- Holds down the outer ring of a rotary table's main bearing. Datum: the body's top face and the table's axis.
- The bearing is 42 mm outside and stands 3.5 mm above the face. Its outer ring begins at 37.6 mm diameter; nothing may touch the parts inside that.
- Four M4 threads in the body, on a radius of 25.5 mm, at 45° to its length.
- The table turns above: underside 7 mm over the face, with a hub of 36 mm diameter reaching down to 4.5 mm.
- Two mounting bolts with 13 mm heads stand 38 mm either side of the axis and must stay free.
- The table's rim, 60 mm across, has an angle scale that needs a fixed mark to be read against.
- The table's 137 N downward and 147 N sideways go into the body. This part only keeps the ring from lifting or creeping.
- Indoors; 300 a year.

Only the outer ring may be clamped, so the bore is 38 mm. It bears on the ring's outer 2 mm and leaves the table's 36 mm hub 1 mm of air all round.

A recess from below, 42.04 mm wide and 3.3 mm deep, fits over the bearing. The bearing stands 3.5 mm out, so the retainer ends 0.2 mm above the body and the screws press on the ring alone. The lip over the ring is 3 mm thick.

The height is 6.3 mm, which leaves 0.5 mm under the turning table. Button heads fit that: their seats are 2.4 mm deep, so they lie below the surface, with 3.9 mm of metal under them.

At 61 mm outside, the ring keeps 1 mm outside the screw seats and 1 mm to the mounting bolts' heads. It is turned from 6061, drilled and anodised. Four fine lines on the rim, 90° apart, are the marks for the scale.

The model, in build123d:

```python
"""Bearing retainer. z = 0 is its underside, 0.2 mm above the body's top face; BODY_H, MAIN_BEARING_Z and RETAINER_Z are heights over the body's base."""

import math
from build123d import *

PZ = (0, 0, 1)
NZ = (0, 0, -1)
LEAD = 0.3
DRILL_POINT = 118
BODY_H = 37
MAIN_BEARING = (25, 42, 9)
MAIN_BEARING_Z = 31.5
CLAMP_GAP = 0.2
RETAINER_SCREW_R = 25.5
RETAINER_D, RETAINER_H, RETAINER_BORE_D, RETAINER_CBORE = 61, 6.3, 38, (8, 2.4)
RETAINER_Z = BODY_H + CLAMP_GAP
TICK_D = 1.2
TICK_DEPTH = 0.12
FOOT_HOLE_D = 4.5


def polar(radius, count, start=0):
    return [(radius * math.cos(a), radius * math.sin(a)) for k in range(count) for a in [math.radians(start + k * 360 / count)]]


def half_section(profile):
    with BuildSketch(Plane.XZ) as sketch:
        Polygon(*profile, align=None)
    return sketch.sketch


def hole(spots, out, *steps, tip=False, lead=LEAD):
    """Stepped holes (diameter, depth) in the face that looks toward out; tip leaves the drill's point."""
    first, last = steps[0][0] / 2, steps[-1]
    profile, top = [(0, 0), (first + lead, 0)] if lead else [(0, 0)], lead
    for d, depth in steps:
        profile += [(d / 2, -top), (d / 2, -depth)]
        top = depth
    profile.append((0, -last[1] - tip * last[0] / 2 / math.tan(math.radians(DRILL_POINT / 2))))
    with BuildPart(mode=Mode.PRIVATE) as cutter:
        revolve(half_section(profile), Axis.Z)
    with Locations(*[Plane(spot, z_dir=out) for spot in spots]):
        add(cutter.part, mode=Mode.SUBTRACT)


def sleeve_profile(bore, outside, length, edge=0):
    r, big = bore / 2, outside / 2
    if not edge:
        return [(r, 0), (big, 0), (big, length), (r, length)]
    return [(r + edge, 0), (big - edge, 0), (big, edge), (big, length - edge), (big - edge, length), (r + edge, length), (r, length - edge), (r, edge)]


RETAINER_SCREWS = polar(RETAINER_SCREW_R, 4, 45)


def tick_radius(d):
    return d / 2 + TICK_D / 2 - TICK_DEPTH


RETAINER_RECESS = (MAIN_BEARING[1] + 0.04, MAIN_BEARING_Z + MAIN_BEARING[2] - RETAINER_Z)

with BuildPart() as part:
    revolve(half_section(sleeve_profile(RETAINER_BORE_D, RETAINER_D, RETAINER_H, LEAD)), Axis.Z)
    hole([(0, 0, 0)], NZ, RETAINER_RECESS)
    hole([(*p, RETAINER_H) for p in RETAINER_SCREWS], PZ, RETAINER_CBORE, (FOOT_HOLE_D, RETAINER_H), lead=0)
    with BuildSketch():  # index lines
        with PolarLocations(tick_radius(RETAINER_D), 4):
            Circle(TICK_D / 2)
    extrude(amount=RETAINER_H, mode=Mode.SUBTRACT)

result = part.part
```
